Job: hold a 35 g action camera on top of a racing quadcopter, and give way in a crash before the camera breaks.

The camera has one lug, 5 mm thick, on a crosswise M2 bolt, and its tilt is set by hand. Take the frame's centre on the deck's top face as datum, y forward. The deck is 2 mm thick. Below it are posts at (±9, 21) with M2 threads 5 mm deep, and there are 2.2 mm through holes at (±10, 10). The deck ends at y = 30.3. From y = 21.2 forward it is open in the middle, 8.6 mm wide and widening to 11.4 mm, for another camera's view; keep an 8 mm wide strip of it clear from y = 23 forward. Stay under 18 mm high.

At full throttle the camera pulls 2.2 N in any direction. Volume is 3,000 a year, and one person does all our finishing.

Giving way without breaking points to a soft part, so it is TPU. Moulding 3,000 a year leaves little for one person to finish.

Two prongs, 2.8 mm thick and 5 mm apart at the foot, clamp the lug on a bolt through a 2.4 mm cross hole. The hole is 10.2 mm above the deck, which leaves 7 mm down to the base for the lug to swing. A sideways 2.2 N at the bolt, shared by both prongs, stresses their feet by less than 1 MPa; the camera's centre stands higher, which adds to that. The top is at 13.6 mm.

The base is 3.2 mm thick in front and ramps down to 2.2 mm at the rear ears. Counterbores bring the front screws down to 2.2 mm as well, so M2 x 8 screws serve all four places and reach 8 − 2.2 − 2 = 3.8 mm below the deck, into the posts in front and through nuts at the rear. The front edge is notched to follow the deck's opening.

The mould parts at the flat underside, and one side pin forms the cross hole through both prongs. With upright faces the prongs would drag in the mould over their 10.4 mm, so each of their faces leans by at least 1°, with the sizes kept at the foot: the prongs thin to 2.4 mm at the top, and their gap opens to 5.2 mm at the bolt, which draws it closed on the lug. The base's edges and the screw holes stay upright: they are 3.2 mm deep at most, and a soft base that low peels out of the mould.

The part in CadQuery (millimetres):

```python
"""Camera mount. Soft base on four screws, with two prongs for the action camera's lug."""

import math
import cadquery as cq

VIDEO_PITCH = 20  # between the rear screws, which stand at (±10, 10)
FRONT_POST = (9, 21)
SOFT_CLEAR_D = 2.4  # ISO 273, medium
SOFT_EDGE_R = 0.4  # upper edges
FLANGE_T, PAD_T = 2.2, 3.2
RAMP_Y = (14.3, 15.5)
EAR_R = 2.8
MOUNT_REAR_Y = 9.8
MOUNT_FRONT = [(4.2, 22.3), (6.2, 29.7), (10.8, 29.7)]
NOTCH_R, TIP_R = 1, 0.8  # corners of the front
EAR_BLEND_R = 1.5
COUNTERBORE_D = 4.2
PRONG_T, PRONG_GAP = 2.8, 5  # at the foot
PRONG_DRAFT = 1  # degrees on each face, for the mould; the low base peels out without
PRONG_AT, PRONG_R = (18.65, 10.2), 3.4  # y, height over the deck
PRONG_HOLE_D = 2.4  # M2 tilt bolt


def pair(x, y):
    """A place on the left and on the right."""
    return [(-x, y), (x, y)]


FRONT_POSTS = pair(*FRONT_POST)
MOUNT_EARS = pair(VIDEO_PITCH / 2, VIDEO_PITCH / 2)


def both_halves(half):
    """The corners of a right half, then those of the left half on the way back."""
    return half + [(-x, y) for x, y in reversed(half)]


def upright_at(y):
    """A test for edges that stand at this y."""
    return lambda e: abs(e.Center().y - y) < 0.01


def crown(degrees):
    """A point on the round top of the prongs, in the side view."""
    a = math.radians(degrees)
    return (PRONG_AT[0] + PRONG_R * math.cos(a), PRONG_AT[1] + PRONG_R * math.sin(a))


angle = math.radians(PRONG_DRAFT)
front_y = PRONG_AT[0] + PRONG_R / math.cos(angle) + (PRONG_AT[1] - FLANGE_T) * math.tan(angle)
reach = (PRONG_AT[0] - RAMP_Y[0], PRONG_AT[1] - FLANGE_T)
lean = math.degrees(math.asin(PRONG_R / math.hypot(*reach)) - math.atan2(*reach))

# front view of the right prong, true to size at the base's top
inner, outer, height = PRONG_GAP / 2, PRONG_GAP / 2 + PRONG_T, PRONG_AT[1] + PRONG_R
shift = height * math.tan(angle)
prong_front = (
    cq.Workplane("XZ")
    .polyline([
        (inner - shift, PAD_T - height), (outer + shift, PAD_T - height),
        (outer - shift, PAD_T + height), (inner + shift, PAD_T + height),
    ])
    .close()
    .extrude(-2 * PRONG_AT[0])
)

prongs = (
    cq.Workplane("YZ")  # side view, with a leaning front
    .moveTo(RAMP_Y[0], FLANGE_T)
    .lineTo(front_y, FLANGE_T)
    .lineTo(*crown(PRONG_DRAFT))
    .threePointArc(crown(90), crown(180 + lean))
    .close()
    .extrude(PRONG_GAP + PRONG_T)
    .intersect(prong_front)
    .edges("not(|X or <Z)")
    .fillet(SOFT_EDGE_R)
    .mirror("YZ", union=True)
)

ear_x, ear_y = MOUNT_EARS[1]
ears = (
    cq.Workplane("XY")
    .center(-ear_x, ear_y)
    .circle(EAR_R)
    .extrude(PAD_T)
    .mirror("YZ", union=True)
)

ramp = (
    cq.Workplane("YZ")  # down a ramp to the rear flange
    .polyline([(0, FLANGE_T), (RAMP_Y[0], FLANGE_T), (RAMP_Y[1], PAD_T), (0, PAD_T)])
    .close()
    .extrude(2 * ear_x, both=True)
)

mount = (
    cq.Workplane("XY")
    .polyline(both_halves(MOUNT_FRONT + [(ear_x + EAR_R, ear_y), (ear_x, MOUNT_REAR_Y)]))
    .close()
    .extrude(PAD_T)
    .edges("|Z").filter(upright_at(MOUNT_FRONT[0][1])).fillet(NOTCH_R)
    .edges("|Z").filter(upright_at(MOUNT_FRONT[1][1])).fillet(TIP_R)
    .union(ears)
    .edges("|Z").filter(upright_at(MOUNT_REAR_Y)).fillet(EAR_BLEND_R)
    .cut(ramp)
    .edges()
    .filter(lambda e: e.BoundingBox().zmin > FLANGE_T - 0.01 and e.Length() < 2 * ear_x)
    .fillet(SOFT_EDGE_R)  # the rim, not the ramp's two creases
)

tilt_bolt = (
    cq.Workplane("YZ")
    .center(*PRONG_AT)
    .circle(PRONG_HOLE_D / 2)
    .extrude(PRONG_GAP / 2 + PRONG_T, both=True)
)

result = (
    mount.union(prongs)
    .cut(tilt_bolt)
    .copyWorkplane(cq.Workplane("XY", origin=(0, 0, PAD_T)))
    .pushPoints(FRONT_POSTS)
    .cboreHole(SOFT_CLEAR_D, COUNTERBORE_D, PAD_T - FLANGE_T)
    .pushPoints(MOUNT_EARS)
    .hole(SOFT_CLEAR_D)
)
```
